The top of a motion platform's deck has parallel joists but no diagonals. Short cross members have to keep the joists in line when the payload swings sideways. This is the most common one: 432 a year.

- It fits between two joists whose facing sides are 445 mm apart and parallel. They are tubes 100 mm high and 50 mm wide with 5 mm walls (10 mm in the outermost joist), and the member is welded to both.
- Its centreline lies 70 mm above the joists' underside, and its top must stay below theirs.
- A full side swing bends it to and fro with about 170 N m at each end.
- It should survive 3 million such swings. The weld toes can be ground, which allows a stress range of 90 MPa at 2 million cycles.

Fatigue at the end welds decides this part. A 30 mm square tube with a 5 mm wall has a section modulus of about 3.1 cm³. Under ±170 N m its stress range is 109 MPa, above what even a ground weld stands for 2 million cycles. A solid 30 mm bar has 30³/6 = 4.5 cm³, and the range falls to 75 MPa. That gives 2 million × (90/75)³ = 3.5 million swings, against 3 million asked.

It is a finite life with a modest margin, so the welds need regular inspection.

That holds for the bar, but not for a joist's bare side. The bar's end would bend the 5 mm wall like a plate held 47.5 mm from its middle. The plate formula for a couple gives roughly 2 × 170,000/(47.5 × 5²) = 286 MPa each way, a range of about 570 MPa, and the wall would crack after thousands of swings, not millions. Even the outermost joist's 10 mm wall would see about 570/2² = 143 MPa. So each end of the tie is welded to a steel pad on the joist's side, 15 mm thick, 80 mm high and 150 mm long. The range in the pad is about 570/3² = 63 MPa, less than the bar's 75 MPa, and the tie is 445 − 2 × 15 = 415 mm long.

I ask the joists' designer for these pads, in S355, two to a tie. Each is centred on the tie along the joist, with its top edge 8 mm below the joist's top, where the flat of the 5 mm side ends. It is welded all round before the tie goes in, its weld toes are ground too, and it is cut back where a main beam is in the way.

With its centre 70 mm up, the bar's top is at 85 mm, 15 mm below the joists' top and 7 mm below the pads', so a weld fits all round.

I saw it square from S355 bar to 415 mm, to fit between the pads. It has no holes and no hand, and any tie fits any place. The welder bevels the ends and welds right through, because a root gap left inside would crack first. Then the weld toes must be ground, as the 90 MPa hold only for ground ones.

The part in build123d (millimetres):

```python
"""Long tie."""

from math import atan, degrees, radians, tan
from typing import NamedTuple
from build123d import *

UP = (0, 0, 1)


class Section(NamedTuple):
    """Box section, or flat bar if it has no wall."""
    w: float
    h: float
    wall: float = 0
    r: float = 0


class Length(NamedTuple):
    """Stock along X from 0 to length. start, end: mitre and bevel of the cuts."""
    section: Section
    length: float
    start: tuple = (0, 0)
    end: tuple = (0, 0)


DECK_Z = 3216  # underside of the deck's upper level
CHORD = Section(50, 100, 5, 8)
STRUT = Section(50, 80, 8, 12)
TIE = Section(30, 30, 5, 7)
SOLID_CHORD, SEAM_BAR, SOLID_TIE = (Section(*section[:2]) for section in (CHORD, STRUT, TIE))
JOISTS = (490, 985, 1480)
TIE_ROWS, TIE_RISE = {900: 2, 1250: 3, 1640: 3, 2040: 2}, 70  # each row and the joist that it reaches
HALF = CHORD.w / 2


class Member(NamedTuple):
    """A deck tube: its stock, the frame it lies in, and whether its third of the deck starts at a pedestal (0) or a block (60)."""
    stock: Length
    plane: Plane
    turn: float


def member(section, p, q, first=None, last=None, turn=0, up=UP):
    """From p to q on its centre line; first and last are the normals of the faces that its ends meet."""
    p, q = Vector(p), Vector(q)
    x = (q - p).normalized()
    plane = Plane(p, x_dir=x, z_dir=Vector(up) - x * x.dot(Vector(up)))
    cuts = [tuple(round(-degrees(atan(n.dot(way) / n.dot(x))), 3) + 0.0 for way in (plane.y_dir, plane.z_dir)) for n in (Vector(first or x), Vector(last or x))]
    return Member(Length(section, (q - p).length, *cuts), plane, turn)


JOIST_PAD_T = 15  # a long tie is welded to a pad on each joist's side, as the bare wall would crack
TIE_BAYS = list(zip((CHORD.w, *(y + HALF + JOIST_PAD_T for y in JOISTS)), (JOISTS[0] - HALF, *(y - HALF - JOIST_PAD_T for y in JOISTS[1:]))))
TIES = {(x, bay): member(SOLID_TIE if bay else TIE, (x, TIE_BAYS[bay][0], DECK_Z + TIE_RISE), (x, TIE_BAYS[bay][1], DECK_Z + TIE_RISE)) for x, bays in TIE_ROWS.items() for bay in range(bays)}
LONG_TIES = [m for (x, bay), m in TIES.items() if bay]
stock = LONG_TIES[0].stock

section, spare = stock.section, 3 * max(stock.section[:2])
with BuildPart() as bar:
    with BuildSketch(Plane.YZ.offset(-spare)):
        if section.wall:
            RectangleRounded(section.w, section.h, section.r)
            RectangleRounded(section.w - 2 * section.wall, section.h - 2 * section.wall, section.r - section.wall, mode=Mode.SUBTRACT)
        else:
            Rectangle(section.w, section.h)
    extrude(amount=stock.length + 2 * spare)
    for x, (mitre, bevel), keep in ((0, stock.start, Keep.TOP), (stock.length, stock.end, Keep.BOTTOM)):
        split(bisect_by=Plane((x, 0, 0), z_dir=(1, -tan(radians(mitre)), -tan(radians(bevel)))), keep=keep)

result = bar.part
```
